- Clear cover over the red speed display of a laboratory mixer. It keeps splashes out of the electronics.
- The display shows through an opening in the front of a plastic cap, 33 mm wide and 17 mm high. Datum is the middle of this opening.
- The cap's front is curved there about a nearly upright axis. The cover's outer face must lie on a 48 mm radius, because a front panel is glued flat over its edges. The panel has the same 33 × 17 mm opening.
- Openings for two keys start 21.7 mm to the left and right of the datum. The panel ends 15 mm above and below it, and needs some cap surface of its own to stick to.
- Wiped with ethanol, 1,000 a year.

The cover has to seal round the opening yet leave the panel enough to stick to. I let it overlap the opening by 2 mm on every side, which makes it 37 × 21 mm seen from the front. About 3 mm of cap then remains between it and each key opening, and 4 mm above and below.

Polycarbonate film 0.5 mm thick is clear and tough, and it bends to the curve without a forming tool. On a 48 mm radius its faces stretch by only 0.25 / 47.75 = 0.5%. A moulded lens would need a tool of its own for 1,000 pieces a year.

The piece is cut flat by laser, about 38 mm long, and then rolled. Its corners have a 2 mm radius. It is glued to the cap, and the panel over its edges holds it down as well.

CAD program (CadQuery, mm):

```python
"""Window. The middle of the opening is at x = 0, z = 23, where the outer face lies at y = -48.3.

The front faces -Y, z points up, and z = 0 is the cap's underside.
"""

import cadquery as cq

PANEL_Z = 23
PANEL_R = 48
PANEL_LEAN = 6.5
FILM = 0.5
WINDOW_W, WINDOW_H, WINDOW_LAP = 33, 17, 2


def film(outline, radius, thickness):
    """A label that is wrapped round the panel's axis, with square-cut edges."""
    panel = (
        cq.Workplane("XY", origin=(0, 0, PANEL_Z))
        .cylinder(80, radius)
        .rotate((0, 0, PANEL_Z), (1, 0, PANEL_Z), PANEL_LEAN)
    )
    front = panel.intersect(outline).faces("<Y").val()
    return cq.Workplane(obj=front.thicken(-thickness))


outline = (
    cq.Workplane("XZ", origin=(0, 0, PANEL_Z))
    .rect(WINDOW_W + 2 * WINDOW_LAP, WINDOW_H + 2 * WINDOW_LAP)
    .extrude(60)
    .edges("|Y")
    .fillet(2)
)

result = film(outline, PANEL_R, FILM)
```
